All heights are from the turntable's top seat, downwards.

- Job: carry nine cables and an air hose down through a robot's waist, away from a gear that spins round them at up to 600 rpm, and hold the seal at their entry.
- Seat: a flat face with a 110 mm bore, on which the flange is laid in sealant; six M6 threads on a 132 mm circle.
- The gear's bore is 120 mm.
- A grease seal grips a 110 mm diameter from 156 to 181 mm down.
- The cables stand in a ring 74 mm across overall.
- Cable seal: two rubber discs, 104 mm across and 10 mm thick, to be squeezed 15% in thickness by a flat ring of 80 mm bore and 150 mm diameter on top, in two halves 4 mm apart, which go on beside the cables.
- Grease outside, rain above.
- Needed: 150 a year.

The part is a flanged sleeve with a cup in its mouth. It is turned from thick 6061-T6 tube whose 80 mm bore is left as drawn, which clears the 74 mm ring of cables and saves boring 190 mm deep.

The outside is 109.8 mm, an easy fit in the 110 mm bore and 5.1 mm clear of the gear. At 190 mm long it passes 9 mm beyond the grease seal. The flange is 150 mm across and 8 mm thick, with six 6.6 mm holes.

Two discs make 20 mm, and 15% off leaves 17 mm, so the cup is 17 mm deep. Its 100 mm diameter also squeezes the discs inwards, and a 2.5 mm chamfer leads them in. They rest on a ledge 9 mm wide. The bore's lower end opens by 4 mm a side, so no sharp edge meets the cables. The tube is anodised.

The part in CadQuery (millimetres):

```python
"""Cable tube."""

import cadquery as cq

TUBE_D, TUBE_BORE, TUBE_L, TUBE_FLANGE, TUBE_PCD = 110, 80, 190, 150, 132
TUBE_RIM = 8
TUBE_CUP = (100, 17)
CLEARANCE = {3: 3.4, 4: 4.5, 5: 5.5, 6: 6.6, 8: 9, 10: 11, 12: 13.5, 16: 17.5}

TUBE_LEDGE = TUBE_RIM - TUBE_CUP[1]
CABLE_TUBE = [(TUBE_BORE / 2 + 4, -TUBE_L), (TUBE_D / 2 - 1.1, -TUBE_L), (TUBE_D / 2 - 0.1, 1 - TUBE_L), (TUBE_D / 2 - 0.1, 0), (TUBE_FLANGE / 2, 0), (TUBE_FLANGE / 2, TUBE_RIM - 1), (TUBE_FLANGE / 2 - 1, TUBE_RIM),
              (TUBE_CUP[0] / 2 + 2.5, TUBE_RIM), (TUBE_CUP[0] / 2, TUBE_RIM - 2.5), (TUBE_CUP[0] / 2, TUBE_LEDGE), (TUBE_BORE / 2 + 1, TUBE_LEDGE), (TUBE_BORE / 2, TUBE_LEDGE - 1), (TUBE_BORE / 2, 4 - TUBE_L)]

result = (
    cq.Workplane("XZ")
    .polyline(CABLE_TUBE)
    .close()
    .revolve(360, (0, 0), (0, 1))
    .copyWorkplane(cq.Workplane("XY", origin=(0, 0, TUBE_RIM)))
    .polarArray(TUBE_PCD / 2, 30, 360, 6)
    .hole(CLEARANCE[6], TUBE_RIM + 1)
)
```
